This housing joins the elbow joint of a six-axis arm to its forearm and carries four motors.

- Datum: the elbow axis (y); x points forward, z up. The forearm's roll axis runs along x at y 0, z 170.
- Elbow reducer: flange face at y 90, spigot 204, ten M10 on a 230 circle. A 40 mm cable pipe passes through on the axis, in a 40 x 52 x 7 shaft seal.
- Elbow motor: face at y 36, axis at x -96, spigot 110, four M8 on a 145 circle.
- Three wrist motors from behind, on a face at x 116: at y -103.5, z 170; and at y -12, z 216.5 and 123.5. Spigots 80, four M6 on a 100 circle each.
- A gear cover closes the front at x 150 and carries the forearm.
- A plastic elbow cover over the wrist motors is held by three M5 at x 102: two at y -156, z 112 and 222, and one at y 100, z 200.
- The cable harness is clipped by an M5 at x 27, y 0, on a face at z 15 that looks down. A gauge for the elbow's angle needs a 6 mm hole at x 0, y 70, in the round case's underside.
- Peak torque 3,500 N m about the elbow, 660 about the roll axis.
- It hangs 870 from the shoulder, so weight counts. Gear rooms hold grease.
- 25 a year.

Every kilogram here costs the shoulder 8.5 N m (9.81 x 0.87), which rules out iron. A356 is sand cast, heat treated to T6 and machined.

The part is two shallow cases at right angles: a round one for the elbow's gears, and a front one for the wrist's three pinions. What joins them carries the forearm's whole load. That is a web 32 thick, with a backing and a brace beside it, and a 24 mm shelf under the wrist motors for side loads.

The front case has a 12 mm floor, through which the motors' spigots are bored. The floor's rear face, at x 116, is milled too, square to the bores, because the pinions' alignment and the motors' O-rings depend on it. Left as cast, it could be out by more than the 0.4 that the O-rings stand proud of the motors' flanges. The milled area takes in all three flanges, and stops 2 short of the shelf, the backing and the elbow cover's lugs. The upper and lower motors are 93 apart, just enough for their 90 mm flanges.

The front joint has ten M8, a dowel hole and a second hole for a diamond pin, because gear centres run across it. Two slots in the top edge take a lever to part the sealed joint. Grease ports serve both rooms. Six of the motors' tapped holes, two M8 and four M6, run through into the grease, so their screws are set with thread locker, which seals them.

The model, in FreeCAD:

```python
"""Elbow housing."""

import math

import FreeCAD as App
import Part
from FreeCAD import Vector


def point(axis, u, v, w):
    """(u, v) across an axis and w along it: (y, z) across X, (x, z) across Y, (x, y) across Z."""
    return Vector(*{"X": (w, u, v), "Y": (u, w, v), "Z": (u, v, w)}[axis[-1]])


def cylinder(axis, span, d, at=(0, 0)):
    return Part.makeCylinder(d / 2, abs(span[1] - span[0]), point(axis, *at, min(span)), point(axis, 0, 0, 1))


def seat(side, top, floor, d, at=(0, 0), lead=True):
    """The room of a round seat, with a lead-in chamfer at its mouth."""
    if not lead:
        return [cylinder(side, (top, floor), d, at)]
    down = 1 if side[0] == "-" else -1
    mouth = Part.makeCone(d / 2 + LEAD, d / 2, LEAD, point(side, *at, top), point(side, 0, 0, down))
    return [mouth, cylinder(side, (top + down * LEAD, floor), d, at)]


def holes(side, top, at, d, depth, kind="drill", head=0, sink=0):
    """The room of equal holes, stepped from the top down."""
    down = 1 if side[0] == "-" else -1
    steps = [(head, sink)] if head else []
    steps.append((d, depth))
    if kind == "tap":
        steps.append((d - PITCH[d], depth + 2.5 * PITCH[d]))
    elif kind == "port":
        steps.append((d - PORT_PITCH, sink))
    tools = []
    for p in at:
        start = top
        for width, deep in steps:
            end = top + down * deep
            tools.append(cylinder(side, (start, end), width, p))
            start = end
    return tools


def ring(d, count, first=0, centre=(0, 0), skip=()):
    """Places on a bolt circle."""
    return polar(d, [first + 360 * k / count for k in range(count) if k not in skip], centre)


def polar(d, angles, centre=(0, 0)):
    return [(centre[0] + d / 2 * math.cos(math.radians(a)), centre[1] + d / 2 * math.sin(math.radians(a))) for a in angles]


def grease_port(side, top, at, wall, d=6):
    """M6 for an inlet nipple, M8 x 1 for an outlet plug, which comes out while grease is pumped in."""
    return holes(side, top, [at], d, 10, "port", 0, wall)


def gauge_hole(side, top, at, depth=8):
    """Its twin is on the upper arm; a gauge with two pins enters both only when the elbow (J3) stands at -90 degrees."""
    return holes(side, top, [at], 6, depth, "ream")


def centres(a, b):
    return a["module"] * (a["teeth"] + b["teeth"]) / 2


PITCH = {3: 0.5, 4: 0.7, 5: 0.8, 6: 1, 8: 1.25, 10: 1.5, 12: 1.75, 14: 1, 16: 2, 20: 2.5, 22: 1.5, 32: 1.5}  # M14, M22 and M32 are fine threads
PORT_PITCH = 1
CLEAR = {3: 3.4, 4: 4.5, 5: 5.5, 6: 6.6, 8: 9, 10: 11, 12: 13.5, 16: 17.5, 20: 22}
SINK = {4: 8, 5: 10, 6: 11, 8: 15, 10: 18, 12: 20, 16: 26, 20: 33}  # DIN 974 counterbores
LEAD = 0.8
RUN_GAP = 1  # between a turning part and the machined face beside it
CLIP_T = 1.5
CLIP_REACH = 8
HARNESS_CLIP = (38, 27)
ELBOW_Z = 170
MID_MOTOR = dict(spigot=110, circle=145)
SMALL_MOTOR = dict(spigot=80, circle=100)
J3_REDUCER = dict(length=72, flange=254, spigot=204)
J3_PINION, J3_GEAR = dict(module=2, teeth=20), dict(module=2, teeth=76)
J4_PINION, J4_GEAR = dict(module=1.5, teeth=34), dict(module=1.5, teeth=104)
J5_PINION, J5_GEAR = dict(module=1.5, teeth=20), dict(module=1.5, teeth=44)
J3_CASE_BOLTS = ring(230, 12, 15, skip=(5, 6))
J3_PIPE, J3_SEAL = (40, 2.5, 32, 164), (40, 52, 7)
ARM_FACE = 141
CARRIER_Y = ARM_FACE + 4
J3_MOTOR_Y, J3_ROOM_Y, J3_FLANGE_Y = 36, 50, 90
J3_SEAT_Y = CARRIER_Y - J3_REDUCER["length"] - RUN_GAP
J3_MOTOR_AT = (-centres(J3_PINION, J3_GEAR), 0)
CASE_X = (116, 150)
CASE_FLOOR = 128
KEEL_Z = (46, 70)
ELBOW_WEB, ELBOW_WEB_Y = [(-112, -58), (-182, 84, 8), (-150, 100, 8), (-80, 104), (80, 228), (125, 228), (125, 80), (148, 80), (148, KEEL_Z[0] - 1), (172, 44, 8), (208, -2, 10), (178, -16, 10), (152, 18, 14), (100, 18)], (54, 86)
ELBOW_BACKING, ELBOW_BACKING_Y = [(-40, 60), (-40, 140), (84, 250, 12), (CASE_FLOOR, 250), (CASE_FLOOR, 80), (CASE_X[1], 80), (CASE_X[1], KEEL_Z[0]), (100, 18)], (J3_MOTOR_Y, ELBOW_WEB_Y[1])
ELBOW_BRACE, ELBOW_BRACE_Y = [(CASE_FLOOR, 134), (-20, 134), (-20, 155), (84, 250, 12), (CASE_FLOOR, 250)], (ELBOW_WEB_Y[1], 98)  # under the elbow cover
KEEL = [(-20, J3_MOTOR_Y + 4), (-20, J3_MOTOR_Y), (CASE_X[0], -116), (CASE_FLOOR, -116), (CASE_FLOOR, J3_MOTOR_Y + 4)]  # a shelf under the wrist motors takes the forearm's side loads
ELBOW_GUARD, ELBOW_GUARD_Y = [(-30, -67), (-152, -67, 10), (-166, -30), (-214, -6, 10), (-228, 100, 5), (-30, 100)], (J3_MOTOR_Y, 54)
ELBOW_PAD = [(-182, 72, 6), (-182, 98, 6), (-120, 98), (-120, 72)]
CASE_OUTLINE = [(100, 72, 14), (100, 256, 14), (62, 280, 20), (-84, 280, 20), (-128, 296, 10), (-156, 236, 14), (-156, 72, 14), (-130, 72), (-116, KEEL_Z[0], 8), (76, KEEL_Z[0], 8), (86, 72)]
CASE_ROOM_D = 104
MOTOR_ROOM_D = 86
MOTOR_SIDE = -12
MOTOR_RISE = math.sqrt(centres(J5_PINION, J5_GEAR) ** 2 - MOTOR_SIDE ** 2)
WRIST_MOTORS = {"J4": (-centres(J4_PINION, J4_GEAR), ELBOW_Z), "J5": (MOTOR_SIDE, ELBOW_Z + MOTOR_RISE), "J6": (MOTOR_SIDE, ELBOW_Z - MOTOR_RISE)}
CASE_BOLTS = [(90, 84), (90, 252), (-125, 278), (-142, 228), (-142, 86), (-92, 84)]
BOSS_BOLTS = polar(205, (68, 112, -68, -112), (0, ELBOW_Z))
CASE_DOWELS = [(-118, 250), (-118, 86)]
PRY_SLOTS_Y, PRY_SLOT = (-80, 23), (8, (274, 281))  # in the case's top, for a lever to part the gear cover from it
J4_AXIS = (0, ELBOW_Z)
ELBOW_CLIP_AT, ELBOW_CLIP_Z = (CLIP_REACH + HARNESS_CLIP[0] / 2, 0), CLIP_T + HARNESS_CLIP[1] / 2
ELBOW_PORTS = [grease_port("-Y", J3_MOTOR_Y, at, J3_ROOM_Y - J3_MOTOR_Y, d) for at, d in (((66, 10), 6), ((-10, -66), 8))]
ELBOW_PORTS += [grease_port("-Y", -156, (139, ELBOW_Z), 12), grease_port("-Z", KEEL_Z[0], (139, MOTOR_SIDE), 36, 8)]
ELBOW_JIG = [*ELBOW_PORTS, holes("-Z", ELBOW_CLIP_Z, [ELBOW_CLIP_AT], 5, 10, "tap"), gauge_hole("-Z", -J3_REDUCER["flange"] / 2, (0, 70))]
HOOD_BOLTS = [(-156, 112), (-156, 222), (100, 200)]
ELBOW_CUTS = [
    seat("+Y", J3_FLANGE_Y, J3_SEAT_Y, J3_REDUCER["spigot"]),
    seat("+Y", J3_ROOM_Y, J3_ROOM_Y - J3_SEAL[2], J3_SEAL[1]),
    seat("-Y", J3_MOTOR_Y, 43, MID_MOTOR["spigot"], J3_MOTOR_AT),
    *[seat("+X", CASE_FLOOR, CASE_X[0], SMALL_MOTOR["spigot"], at, lead=False) for at in WRIST_MOTORS.values()],
    holes("-Y", J3_MOTOR_Y, J3_CASE_BOLTS, CLEAR[10], J3_FLANGE_Y - J3_MOTOR_Y, "drill", SINK[10], 12),
    holes("-Y", J3_MOTOR_Y, ring(MID_MOTOR["circle"], 4, 45, J3_MOTOR_AT), 8, 18, "tap"),
    holes("-X", CASE_X[0], [p for at in WRIST_MOTORS.values() for p in ring(SMALL_MOTOR["circle"], 4, 45, at)], 6, 14, "tap"),
    holes("+X", CASE_X[1], CASE_BOLTS + BOSS_BOLTS, 8, 18, "tap"),
    holes("+X", CASE_X[1], CASE_DOWELS, 8, 12, "ream")]


def outline(axis, w, corners):
    """A face through (u, v) or (u, v, corner radius)."""
    spots, runs = [point(axis, c[0], c[1], w) for c in corners], []
    for k, c in enumerate(corners):
        p = spots[k]
        r = c[2] if len(c) > 2 else 0
        if not r:
            runs.append([p])
            continue
        a = (spots[k - 1] - p).normalize()
        b = (spots[(k + 1) % len(spots)] - p).normalize()
        half = a.getAngle(b) / 2
        middle = (a + b).normalize()
        runs.append([p + a * (r / math.tan(half)), p + middle * (r / math.sin(half) - r), p + b * (r / math.tan(half))])
    edges = []
    for run, after in zip(runs, runs[1:] + runs[:1]):
        if len(run) > 1:
            edges.append(Part.Arc(*run).toShape())
        if (run[-1] - after[0]).Length > 1e-6:
            edges.append(Part.LineSegment(run[-1], after[0]).toShape())
    return Part.Face(Part.Wire(edges))


def prism(axis, span, corners):
    """An outline, extruded from one place along an axis to another."""
    return outline(axis, span[0], corners).extrude(point(axis, 0, 0, span[1] - span[0]))


def slab(x, y, z):
    return Part.makeBox(x[1] - x[0], y[1] - y[0], z[1] - z[0], Vector(x[0], y[0], z[0]))


def machine(part, cuts):
    """Seats and holes, cut from a part."""
    for tools in cuts:
        part = part.cut(tools)
    return part.removeSplitter()


def elbow_casting():
    flange = cylinder("Y", (J3_MOTOR_Y, J3_FLANGE_Y), J3_REDUCER["flange"])
    solids = [
        prism("Y", ELBOW_WEB_Y, ELBOW_WEB),
        prism("Y", ELBOW_BACKING_Y, ELBOW_BACKING),
        prism("Y", ELBOW_BRACE_Y, ELBOW_BRACE),
        prism("Z", KEEL_Z, KEEL),
        slab((ELBOW_CLIP_AT[0] - 10, ELBOW_CLIP_AT[0] + 10), (-8, J3_MOTOR_Y), (ELBOW_CLIP_Z, ELBOW_CLIP_Z + 15)),
        prism("Y", ELBOW_GUARD_Y, ELBOW_GUARD),
        prism("Y", (ELBOW_GUARD_Y[1], J3_FLANGE_Y), ELBOW_PAD),
        prism("X", CASE_X, CASE_OUTLINE),
    ]
    for y, z in HOOD_BOLTS:  # lugs for the elbow cover
        solids.append(slab((CASE_X[0] - 24, CASE_X[0] + 4), sorted((y, y - math.copysign(6 if y < 0 else 18, y))), (z - 10, z + 10)))
    part = flange.multiFuse(solids).removeSplitter()
    for y in PRY_SLOTS_Y:
        part = part.cut(slab((CASE_FLOOR, CASE_X[1]), (y - PRY_SLOT[0] / 2, y + PRY_SLOT[0] / 2), PRY_SLOT[1]))
    # gear rooms
    rooms = [
        cylinder("Y", (J3_ROOM_Y, J3_FLANGE_Y), 164),
        cylinder("Y", (J3_MOTOR_Y, J3_SEAT_Y), 52, J3_MOTOR_AT),
        cylinder("Y", (J3_MOTOR_Y, J3_ROOM_Y), J3_PIPE[0] + 4),
        cylinder("X", (CASE_FLOOR, CASE_X[1]), CASE_ROOM_D, J4_AXIS),
        *[cylinder("X", (CASE_FLOOR, CASE_X[1]), MOTOR_ROOM_D, at) for at in WRIST_MOTORS.values()],
    ]
    for room in rooms:
        part = part.cut(room)
    return part.removeSplitter()


def hood_holes():
    return [holes("-Y" if y < 0 else "+Y", y, [(CASE_X[0] - 14, z)], 5, 6 if y < 0 else 10, "tap") for y, z in HOOD_BOLTS]


def make_elbow():
    return machine(elbow_casting(), ELBOW_CUTS + ELBOW_JIG + hood_holes())


result = make_elbow()
Part.show(result)
```
